The upward travel of a lifting arm ends when a rubber buffer on a rod strikes a small guide plate from below, and this part joins that guide to the arm's head. Measured from the vertical front edge and the outer face of the head's 15 mm side plate, the rod's centre is 70 mm ahead of the edge and 17 inboard of the face; the guide, 50 long, 34 deep and 15 thick, lies level and ends at the plane of that outer face. The buffer takes 52 J over 10 mm, so the peak is about 10 kN upward, and 60 parts are needed a year, all for indoor use.

The guide ends at the plane of the head's outer face, so one flat plate on that plane can be welded to both. It is a laser-cut rectangle of S355, 118 × 76 × 20 mm, with its lower edge and front end flush with the guide's. It laps 23 mm over the head's side and is welded there.

At the head's edge the blow bends the plate in its own plane: 10.4 kN × 70 mm = 0.73 kN m. With a height of 76 the section modulus is 20 × 76² / 6 = 19,250 mm³, and the stress 38 MPa. The rod also runs 27 mm beside the plate's middle and twists it with 10.4 kN × 27 mm = 280 N m; that calls for thickness, and at 20 mm the shear stays near 33 MPa.

The blow bends the guide upward at its joint with the plate with 10.4 kN × 17 mm = 177 N m and pulls on the lower seam, but flush edges leave no corner for a fillet, and the buffer, 40 mm across, presses over the seam. So the plate's lower inner edge has a bevel of 6 mm at 45° along the guide's 50 mm, ground after cutting, and the seam is filled and ground flush. The guide has no room for that bevel: its 24 mm hole for the rod begins 5 mm from the plate. With a fillet above, about 12 mm away, the seam carries 177 N m / 12 mm = 14.8 kN on 50 × 6 mm, or 49 MPa.

The corners are rounded by 3 mm, and there are two 9 mm holes 48 apart.

CAD program (CadQuery, mm):

```python
"""Stop bracket. x runs back from the rod's centre, with the head's front edge at 70; y runs up from the lower edge, and z outward from the head's outer face."""

import cadquery as cq

STOP_BRACKET_T = 20
GUIDE_END, SEAM_BEVEL = 25, 6  # where the guide ends toward the head, and the groove for its lower seam
CLEAR = {5: 5.5, 6: 6.6, 8: 9, 10: 11, 12: 13.5, 16: 17.5, 20: 22}

plate = (
    cq.Workplane("XY", origin=(-25, 0, 0))
    .box(118, 76, STOP_BRACKET_T, centered=False)
    .edges("|Z")
    .fillet(3)
    .faces(">Z")
    .workplane(origin=(0, 0, 0))
    .pushPoints([(5, 46), (53, 46)])
    .hole(CLEAR[8])
)

groove = (
    cq.Workplane("YZ", origin=(GUIDE_END, 0, 0))
    .polyline([(-1, -1), (SEAM_BEVEL + 1, -1), (-1, SEAM_BEVEL + 1)])
    .close()
    .extrude(-60)  # out past the front end; the weld that fills it is ground flush for the buffer
)

result = plate.cut(groove)
```
